Three copies of one gear link a small motor to an output wheel, 488 to 1 over four equal meshes. They run on two parallel 3 mm steel pins, 22.8 mm apart. Positions are along the pins.

- Motor pinion: 10 teeth, at 16.1 to 21.1, 22.8 mm from the upper pin.
- Output wheel: 47 teeth, at 5.4 to 10.4, on the lower pin. Inside 15.3 mm radius its face is dished down to 6.6, round a hub that ends at 9.4.
- Tooth system of both: module 0.8, 20 degrees, profile shift +0.4 on pinions and -0.4 on wheels.
- The upper pin carries two copies between end faces at 6.05 and 19.45. The lower carries one between 9.4 and 16.15. These faces belong to bosses about 6 mm across.
- Speeds: 1,277 rpm for the first copy, 58 rpm for the last.
- Worst load: 39 N on the last copy's small teeth when the motor stalls.
- Greased once, indoors, quiet enough for a toy.

Quantity: 150,000 a year.

Four equal meshes of 488 to 1 mean 4.7 each, so every copy has a 47-tooth wheel and a 10-tooth pinion. The +0.4 shift is close to the 0.42 at which ten teeth escape undercutting.

The pinion is 5 mm wide, because the last copy takes 39 N on it. The wheel sees 4.7 times less and is 2.5 mm wide. That makes 7.5 mm, and two would need 15 mm where the upper pin offers 13.4. So the wheel's face is dished 1 mm deep inside a 15.3 mm radius: the hub is only 6.5 mm long, and the next gear's pinion or the case's boss stands in the dish.

A ring in the dish, at about 6.8 mm radius, stiffens the thin web. It also takes the mould's gate, clear of everything that runs.

Acetal runs on steel without a bush, in a 3.15 mm bore. Moulding gives both sets of teeth in one shot, cheaply at this number.

The model, in CadQuery:

```python
"""Compound gear. The wheel is dished, so that the next gear on the same pin stands in it, inside a stiffening ring.

z = 0 is the pinion's free end, which lies at 6.2, 9.5 and 12.8 along the pins for the last, middle and first copy; +z runs with those positions.
"""

import math
import cadquery as cq

MODULE, PINION_TEETH, WHEEL_TEETH, SHIFT, BACKLASH = 0.8, 10, 47, 0.4, 0.14
WHEEL_R, PINION_R, RIM_R = MODULE * (WHEEL_TEETH / 2 + 1 - SHIFT), 5.05, 15.3  # tips, and the inside of a wheel's rim
RING_R = PINION_R + 1.7
PINION_W, WHEEL_W, WHEEL_GAP, HUB_GAP = 5, 2.5, 0.8, 0.1
GEAR_STEP = WHEEL_W + WHEEL_GAP
HUB_L = 2 * GEAR_STEP - HUB_GAP
RUN = 0.15
PIN_D = 3


def sin(angle):
    return math.sin(math.radians(angle))


def cos(angle):
    return math.cos(math.radians(angle))


def polar(radius, angle):
    return radius * cos(angle), radius * sin(angle)


def turned(*points):
    """A solid of revolution about z through points (r, z)."""
    return cq.Workplane("XZ").polyline(points).close().revolve(360, (0, 0), (0, 1))


def bore(diameter, mouth, bottom, lead_in=0.3):
    """A cored hole with a lead-in at its mouth."""
    r = diameter / 2
    return turned((0, mouth), (r + lead_in, mouth), (r, mouth + math.copysign(lead_in, bottom - mouth)), (r, bottom), (0, bottom))


def teeth(count, shift, tip, z=0):
    """The outline of an involute spur gear of 20 degrees at height z, with a tooth on +x."""
    pitch = MODULE * count / 2
    base, root = pitch * cos(20), pitch + MODULE * (shift - 1.25)

    def flank(radius):
        involute = lambda angle: math.tan(angle) - angle
        half = (MODULE * (math.pi / 2 + 2 * shift * math.tan(math.radians(20))) - BACKLASH / 2) / (2 * pitch)
        return math.degrees(half + involute(math.radians(20)) - involute(math.acos(min(base / radius, 1))))

    def at(radius, side, k):
        return polar(radius, 360 * k / count + side * flank(radius))

    start = max(base, root)
    middle = start + 0.4 * (tip - start)
    outline = cq.Workplane("XY", origin=(0, 0, z)).moveTo(*at(start, -1, 0))
    for k in range(count):
        outline = (
            outline.threePointArc(at(middle, -1, k), at(tip, -1, k))
            .lineTo(*at(tip, 1, k))
            .threePointArc(at(middle, 1, k), at(start, 1, k))
            .threePointArc(polar(root, 360 * (k + 0.5) / count), at(start, -1, k + 1))
        )
    return outline.close()


face = PINION_W + WHEEL_W
result = (
    teeth(PINION_TEETH, SHIFT, PINION_R).extrude(PINION_W)
    .union(teeth(WHEEL_TEETH, -SHIFT, WHEEL_R, PINION_W).extrude(WHEEL_W))
    .cut(turned((0, face), (0, HUB_L), (RIM_R - 0.2, HUB_L), (RIM_R, face)))
    .union(turned((RING_R - 0.9, HUB_L), (RING_R - 0.7, face), (RING_R + 0.7, face), (RING_R + 0.9, HUB_L)))
    .cut(bore(PIN_D + RUN, HUB_L, 0))
)
```
